- Drive tyre for a remote-controlled golf trolley; it has to pull and to steer on wet grass.
- Datum: wheel's outer face is z 0, z outward, mm.
- Rim: tapers from 235 across at z −3 to 234 at −67. In front of it a lip 238 across, behind it a bead 236.2 across that ends at z −70.
- The rim has ten cross keys, 1 high and 7 to 9 wide, from z −44 to −67, five on each of two opposite sides, at 0, ±30 and ±60 from the middle line.
- Outside diameter: 250.
- Load: 120 N on a slope; torque 19 N·m at most.
- It must stay on without glue and be replaceable.
- Grass, mud, sun, 0 to 40 °C.
- Two per trolley, 4,000 a year.

The tyre is a solid EPDM ring, since a trolley that carries 120 N per wheel needs no air and EPDM stands sun and rain. It is pressed in a mould that parts at the crown.

The bore is moulded 1.2 per cent under the rim, so the tyre grips when it is stretched on, and the bead keeps it from walking off. Stretching also moves the tread out by 1.3 mm: moulded at 250 mm, the tyre would measure about 252.6 mm on the rim. So its outside is moulded at 247.4 mm, with the pockets' floors 1.3 mm further in as well, and comes to 250 mm on the rim. Stretch alone isn't trusted with the torque: 19 N·m at a radius of 117 mm is 162 N. Ten grooves in the bore fit over the rim's keys and share this at 16 N each.

For grip, 24 three-lobed pockets run in from each shoulder, 25 mm deep into the width and 2 to 3 mm into the tread. The two rows are staggered by half a pitch, so there is always a lug on the ground. Between the pockets and the bore 4 to 5 mm of rubber remains, and about 3.5 mm over the rim's keys and bead.

The part in build123d (millimetres):

```python
"""Rear tyre. Stretched over the rim. Trefoil pockets run in from both shoulders."""

import math
from build123d import *

def tan(angle):
    return math.tan(math.radians(angle))


SIDES = (-1, 1)  # left, right
AXLE_Z = 125
TYRE_R, TYRE_BORE, TYRE_CROWN, TREAD_DEPTH, TREAD_COUNT = AXLE_Z, 117, 1.2, 2.8, 24
TYRE_STRETCH = 0.988  # the tyre's bore is moulded under its rim
TYRE_GROWTH = 1.3  # stretched over the rim, the tread moves out so far, to TYRE_R
WHEEL_WIDTH = 70
WHEEL_BEAD, TYRE_KEYS, TYRE_KEY_HALF = (118.1, -67), (-60, -30, 0, 30, 60), 3  # the bead that keeps the tyre on; the keys that drive it


def outline(corners):
    """A face in XY through corners (x, y) or (x, y, radius)."""
    turns = []
    for before, here, after in zip(corners[-1:] + corners[:-1], corners, corners[1:] + corners[:1]):
        p = Vector(*here[:2])
        if len(here) < 3 or not here[2]:
            turns.append((p,))
            continue
        a, b = ((Vector(*q[:2]) - p).normalized() for q in (before, after))
        half = math.acos(a.dot(b)) / 2
        reach = here[2] / math.tan(half)
        turns.append((p + a * reach, p + (a + b).normalized() * (here[2] / math.sin(half) - here[2]), p + b * reach))
    edges = []
    for turn, following in zip(turns, turns[1:] + turns[:1]):
        if len(turn) > 1:
            edges.append(Edge.make_three_point_arc(*turn))
        if (following[0] - turn[-1]).length > 1e-6:
            edges.append(Edge.make_line(turn[-1], following[0]))
    return Face(Wire(edges))


def inset(corners, by):
    """The same corners with every side moved inward; radii follow."""
    sense = math.copysign(1, sum(a[0] * b[1] - a[1] * b[0] for a, b in zip(corners, corners[1:] + corners[:1])))
    out = []
    for before, here, after in zip(corners[-1:] + corners[:-1], corners, corners[1:] + corners[:1]):
        p = Vector(*here[:2])
        a, b = (p - Vector(*before[:2])).normalized(), (Vector(*after[:2]) - p).normalized()
        q = p + Vector(-a.Y - b.Y, a.X + b.X) * (sense * by / (1 + a.dot(b)))
        radius = max(here[2] - by * math.copysign(1, sense * a.cross(b).Z), 0.3) if len(here) > 2 and here[2] else 0
        out.append((q.X, q.Y, radius))
    return out


def rectangle(x0, x1, y0, y1, r=0):
    return [(x0, y0, r), (x1, y0, r), (x1, y1, r), (x0, y1, r)]


def prism(corners, z0, z1, draft=0):
    """An outline that has its sizes at z0 and narrows toward z1 (or widens, if the draft is negative)."""
    face = Pos(0, 0, z0) * outline(corners)
    if not draft:
        return Solid.extrude(face, (0, 0, z1 - z0))
    far = Pos(0, 0, z1) * outline(inset(corners, abs(z1 - z0) * tan(draft)))
    return Solid.make_loft([face.outer_wire(), far.outer_wire()], ruled=True)


def turned(corners):
    """A half section, corners (r, z), turned about z."""
    return Solid.revolve(Plane.XZ * outline(corners), 360, Axis.Z)


def ring_of(shape, count, start=0):
    return [shape.rotate(Axis.Z, start + 360 * k / count) for k in range(count)]


def cut(*tools):
    add([solid for tool in tools for solid in (tool if isinstance(tool, list) else tool.solids())], mode=Mode.SUBTRACT)


def tyre_keys(z0, z1, stretch=1):
    """Ribs across the rim, on the two sides that its mould's jaws leave by."""
    band = turned(rectangle(TYRE_BORE - 2.2, (WHEEL_BEAD[0] - 0.1) * stretch, z0, z1))
    half = lambda x: TYRE_KEY_HALF + (TYRE_R - x) * tan(3)
    return [band & prism([(s * x, y + k * half(x)) for x, k in ((90, -1), (TYRE_R, -1), (TYRE_R, 1), (90, 1))], z0 - 1, z1 + 1) for y in TYRE_KEYS for s in SIDES]


front, back, middle = -3, 0.4 - WHEEL_WIDTH, -(WHEEL_WIDTH + 3) / 2
bead, behind, bore = WHEEL_BEAD[0] * TYRE_STRETCH, WHEEL_BEAD[1], TYRE_BORE * TYRE_STRETCH
tread = TYRE_R - TYRE_GROWTH  # as moulded
trefoil = [(-12.4, -2), (-11.6, 15, 5.5), (-5, 15.6, 0.8), (-4.6, 25, 4.4), (4.6, 25, 4.4), (5, 15.6, 0.8), (11.6, 15, 5.5), (12.4, -2)]
pocket = prism(trefoil, tread - TREAD_DEPTH - TYRE_CROWN / 2, tread + 2)
with BuildPart() as tyre:
    with BuildSketch(Plane.XZ):
        with BuildLine():
            Polyline((tread - TYRE_CROWN, back), (bead + 0.1, back), (bead, behind), (bore, behind), (bore + 0.6, front), (tread - TYRE_CROWN, front))
            ThreePointArc((tread - TYRE_CROWN, front), (tread, middle), (tread - TYRE_CROWN, back))
        make_face()
    revolve(axis=Axis.Z)
    cut(tyre_keys(behind - 1, front + 1, TYRE_STRETCH))
    cut(*ring_of(Pos(0, 0, front) * Rot(-90, 0, 0) * pocket, TREAD_COUNT), *ring_of(Pos(0, 0, back) * Rot(90, 0, 0) * pocket, TREAD_COUNT, 180 / TREAD_COUNT))

result = tyre.part
```
